The last shaft before the reducer that turns a robot's tool flange. It is driven by a bevel gear at one end and turns the reducer's wave generator at the other. Positions run toward the tool, from the crossing of the gears' axes (mm).
- Gear: 6 mm bore, from 6.4 to 16, 2 mm cross hole at 12.8.
- Bearings: 8 × 19 × 6 at 16 to 22, and 8 × 22 × 7 at 30.9 to 37.9. Both inner rings are tight.
- Wave generator: 7 mm bore with a flat 3 mm from the axis, from 40 to 52.9; fixed with retaining compound.
- Nothing may pass 53, where the reducer's output begins.
- It goes into its housing from the tool side, with both bearings on.
- 1.1 N m at peak, reversing; about 4,100 rpm; 1,000 a year.

Each neighbour sets a diameter, so the work lies in the shoulders and fits. The piece is turned from C45, with ground journals.

A 10 mm collar fills the space between the bearings, from 22 to 30.9 mm. One ring is pressed on from each side until it meets the collar, so no spacer is needed. The journals are 8.006 mm for a tight fit.

At the gear end, a 6.02 mm peg is pressed into the gear, and a 2 mm cross hole takes the pin. At the other end, the peg is 6.975 mm, which leaves a thin film for the retaining compound. A flat 3 mm from the axis carries the torque, so the bond only takes out the play and keeps the wave generator from sliding toward the reducer's output, 0.1 mm away.

The shaft ends at 52.5 mm, short of the reducer's output. The highest stress is at the cross hole. There the torque gives about 37 MPa of shear. The gear overhangs its bearing, and its tooth force of about 150 N, 5.6 mm from the hole, adds about 90 MPa of bending, which reverses with every turn. Together they come to about 110 MPa, and to about twice that at the hole's edge. Normalised C45 bears about 250 MPa in reversal, so the shaft holds at peak torque, with little to spare. This leaves out the help of the gear's pressed hub.

CAD program (build123d, mm):

```python
"""A6 input shaft."""

import math
from typing import NamedTuple
from build123d import *

PITCH = {2: 0.4, 2.5: 0.45, 3: 0.5, 4: 0.7, 5: 0.8, 6: 1, 8: 1.25, 10: 1.5, 12: 1.75, 14: 1.5, 16: 2}  # M14 is a fine thread
CLINCH = {4: (5.4, 7.9, 2), 5: (6.4, 8.7, 2)}  # self-clinching nuts: hole, diameter, height
CUT = Mode.SUBTRACT


def facing(way, x=0, y=0, z=0):
    """A plane through a point that looks along an axis."""
    normal = [(1 if way[0] == "+" else -1) * (way[1] == a) for a in "XYZ"]
    return Plane((x, y, z), x_dir=(0, 1, 0) if way[1] == "X" else (1, 0, 0), z_dir=normal)


def polar(r, angle, x=0, y=0):
    return x + r * math.cos(math.radians(angle)), y + r * math.sin(math.radians(angle))


def ring(d, count, start=0):
    return [polar(d / 2, start + 360 * k / count) for k in range(count)]


def turned(*profile, rounds=()):
    """A solid of revolution about z from (radius, z) corners; rounds: (corner's number, radius)."""
    with BuildPart() as solid:
        with BuildSketch(Plane.XZ) as half:
            Polygon(*profile, align=None)
            for k, r in rounds:
                fillet(half.vertices().sort_by_distance((*profile[k], 0))[0], r)
        revolve(axis=Axis.Z)
    return solid.part


def drafted(plan, z0, z1, draft=0):
    """A plan that is extruded from z0 to z1, and narrows on the way by its draft."""
    with BuildPart() as block:
        extrude(Pos(0, 0, z0) * plan, amount=abs(z1 - z0), dir=(0, 0, 1), taper=draft)
        if z1 < z0:
            mirror(about=Plane.XY.offset(z0), mode=Mode.REPLACE)
    return block.part


def outline(corners, r=0):
    area = sum(a[0] * b[1] - a[1] * b[0] for a, b in zip(corners, corners[1:] + corners[:1]))
    with BuildSketch() as plan:
        Polygon(*corners[:: 1 if area > 0 else -1], align=None)
        if r:
            fillet(plan.vertices(), r)
    return plan.sketch


def prism(corners, z0, z1, r=0, draft=0):
    return drafted(outline(corners, r), z0, z1, draft)


def slab(x0, x1, y0, y1, z0, z1, r=0, draft=0):
    return prism([(x0, y0), (x1, y0), (x1, y1), (x0, y1)], z0, z1, r, draft)


class Holes(NamedTuple):
    """A pattern of holes under a face. kind: drilled, reamed, tapped or clinched. A blind thread is drilled three pitches deeper."""

    face: Plane
    spots: list
    d: float
    depth: float
    kind: str = "drilled"
    through: bool = False
    counterbore: tuple = ()  # diameter, and height above the face
    countersink: float = 0

    def places(self, lift=0):
        return [self.face.location * Pos(x, y, lift) for x, y in self.spots]

    def pilot(self):
        """Diameter and depth of the drill."""
        if self.kind == "tapped":
            return self.d - PITCH[self.d], self.depth + (0 if self.through else 3 * PITCH[self.d])
        if self.kind == "reamed":
            return round(self.d) - 0.2, self.depth + (0 if self.through else 1.5)
        return self.d, self.depth

    def rooms(self):
        r, (drill, deep) = (CLINCH[self.d][0] if self.kind == "clinched" else self.d) / 2, self.pilot()
        mouth = [(0, 0), (r, 0)]
        if self.counterbore:
            mouth = [(0, self.counterbore[1]), (self.counterbore[0] / 2, self.counterbore[1]), (self.counterbore[0] / 2, 0), (r, 0)]
        if self.countersink:
            mouth = [(0, 0), (self.countersink / 2, 0), (r, r - self.countersink / 2)]
        step = [(drill / 2, -self.depth), (drill / 2, -deep)] if deep > self.depth else []
        room = turned(*mouth, (r, -self.depth), *step, (0, -deep - (0 if self.through else drill / 2 * math.tan(math.radians(20)))))
        return [place * room for place in self.places()]

    def threads(self):
        return [thread(self.d, a.position, b.position) for a, b in zip(self.places(), self.places(-self.depth))]


def thread(d, start, end, male=False, pitch=None):
    return {"male": male, "d": d, "pitch": pitch or PITCH[d], "from": list(start), "to": list(end)}


def rooms(*patterns):
    return [room for pattern in patterns for room in pattern.rooms()]


class Bearing(NamedTuple):
    bore: float
    outside: float
    width: float
    race: float  # over the inner ring

    @property
    def seat(self):
        """The housing's bore, N7."""
        return self.outside - 0.012

    @property
    def easy_seat(self):
        """A bore in which the ring slides or is bonded, and keeps its play."""
        return self.outside + 0.02


B698 = Bearing(8, 19, 6, 11.5)
B608 = Bearing(8, 22, 7, 12.5)
PRESS = 0.02  # a pressed shaft is so much over its hole
SNUG = 0.006  # and a bearing's journal so much over its ring


class Motor(NamedTuple):
    square: float
    length: float
    flange: float
    pilot: float
    circle: float
    screw: float
    shaft: float
    shaft_l: float
    rotor: float
    key: tuple = ()  # width, height, length, depth in the shaft

    def spots(self):
        return ring(self.circle, 4 if self.key else 2, 45)

    def zones(self):
        """Where the stack, the brake and the resolver begin and end."""
        return [(round(a * self.length), round(b * self.length)) for a, b in ((0.14, 0.6), (0.66, 0.8), (0.84, 0.95))]

    def sockets(self):
        """The mouths of the power and the signal socket; z is the way out."""
        if self.key:
            return [facing("-Y", -self.square / 2 - 16, 14, self.length - back).location for back in (48, 16)]
        return [Plane((-6, self.square / 2 + 5, z), x_dir=(0, 0, 1), z_dir=(-1, 0, 0)).location for z in (43, 60)]


WRIST_MOTOR = Motor(40, 82, 5, 30, 46, 4, 8, 13, 21)
WRIST_SHAFT = WRIST_MOTOR.shaft
WAVE_BORE, WAVE_FLAT = 7, 3
A6_GEAR_TOP = 38
MITRE_BORE = 6
MITRE_BACK = 16
CROSS_PIN, CROSS_PIN_AT = (2, 10), facing("+Y", z=12.8)
JOURNAL, WAVE_PEG = (WRIST_SHAFT + SNUG) / 2, (WAVE_BORE - 0.025) / 2  # this peg slides into the wave generator, with retaining compound
MITRE_PEG = [(MITRE_BORE / 2 - 0.3, 6.5), ((MITRE_BORE + PRESS) / 2, 7.2), ((MITRE_BORE + PRESS) / 2, MITRE_BACK)]
A6_BEARING_TOP = A6_GEAR_TOP - 0.1 - B608.width
A6_SHAFT = [*MITRE_PEG, (JOURNAL - 0.3, MITRE_BACK), (JOURNAL, MITRE_BACK + 0.5), (JOURNAL, MITRE_BACK + B698.width), (5, MITRE_BACK + B698.width), (5, A6_BEARING_TOP), (JOURNAL, A6_BEARING_TOP),
            (JOURNAL, A6_GEAR_TOP + 1.5), (JOURNAL - 0.2, A6_GEAR_TOP + 2), (WAVE_PEG, A6_GEAR_TOP + 2), (WAVE_PEG, A6_GEAR_TOP + 13.5), (WAVE_PEG - 0.4, A6_GEAR_TOP + 14.5)]
A6_FLAT = (A6_GEAR_TOP + 2, A6_SHAFT[-1][1] + 1)
CROSS_PIN_HOLE = Holes(CROSS_PIN_AT.offset(MITRE_BORE / 2 + 0.1), [(0, 0)], CROSS_PIN[0], MITRE_BORE + 0.2, through=True)


def shaft(profile, *cuts):
    with BuildPart() as pin:
        add(turned((0, profile[0][1]), *profile, (0, profile[-1][1])))
        add(list(cuts), mode=CUT)
    return pin.part


result = shaft(A6_SHAFT, slab(WAVE_FLAT, 6, -5, 5, *A6_FLAT), *rooms(CROSS_PIN_HOLE))
```
